Two cable bungs sit side by side in the wall of a small underwater robot's dry bay, and one piece must keep both from coming out. Measured from a single M2.5 thread midway between them, the bungs' centres are 16 mm to either side. Each has a flange 13.5 mm across, whose outer face is level with the thread's boss, and then a neck 8 mm across and 3 mm long with a 2.6 mm lead coming out of it. The leads are already potted when this piece goes on. Water outside pushes the bungs in. Inside, a relief valve limits the pressure to 0.2 bar, which pushes each out of its 10.5 mm bore with 1.7 N. It stays in fresh water; 20 are needed a year.

With 1.7 N on each bung, strength settles nothing here; fitting it round finished leads does. I make a flat bar of 40 x 13 x 3 mm with a slot open at each end. The leads slip in through the open mouths, and the forks then drop over the necks.

The slots are 8.6 mm wide, so there is 0.3 mm on each side of a neck. The prongs, 2.2 mm wide, bear on the flange. Because both necks sit in their forks, the bar can't turn, and one screw through a 2.9 mm hole in the middle is enough. At 3 mm the bar is as thick as the necks are long and ends level with them.

It is printed in PA12 powder, along with larger pieces, and needs no further work.

CAD program (CadQuery, mm):

```python
"""Keeper. Holds two bungs in with one screw. Its forks lie round their necks, so that it can't turn"""

import cadquery as cq

SIDES = (-1, 1)  # left, right
PLAY = 0.3
CLEAR_D = 2.9
ENTRY_X = 16
BUNG_NECK = (8, 3)
KEEPER = (40, 13, 3)

slot_w = BUNG_NECK[0] + 2 * PLAY

keeper = (
    cq.Workplane("XY")
    .box(*KEEPER, centered=(True, True, False))
    .edges("|Z")
    .fillet(1.5)
    .faces(">Z")
    .workplane(origin=(0, 0, 0))
    .hole(CLEAR_D)
    .pushPoints([(s * 1.5 * ENTRY_X, 0) for s in SIDES])
    .slot2D(ENTRY_X + slot_w, slot_w)
    .cutThruAll()
)

result = keeper
```
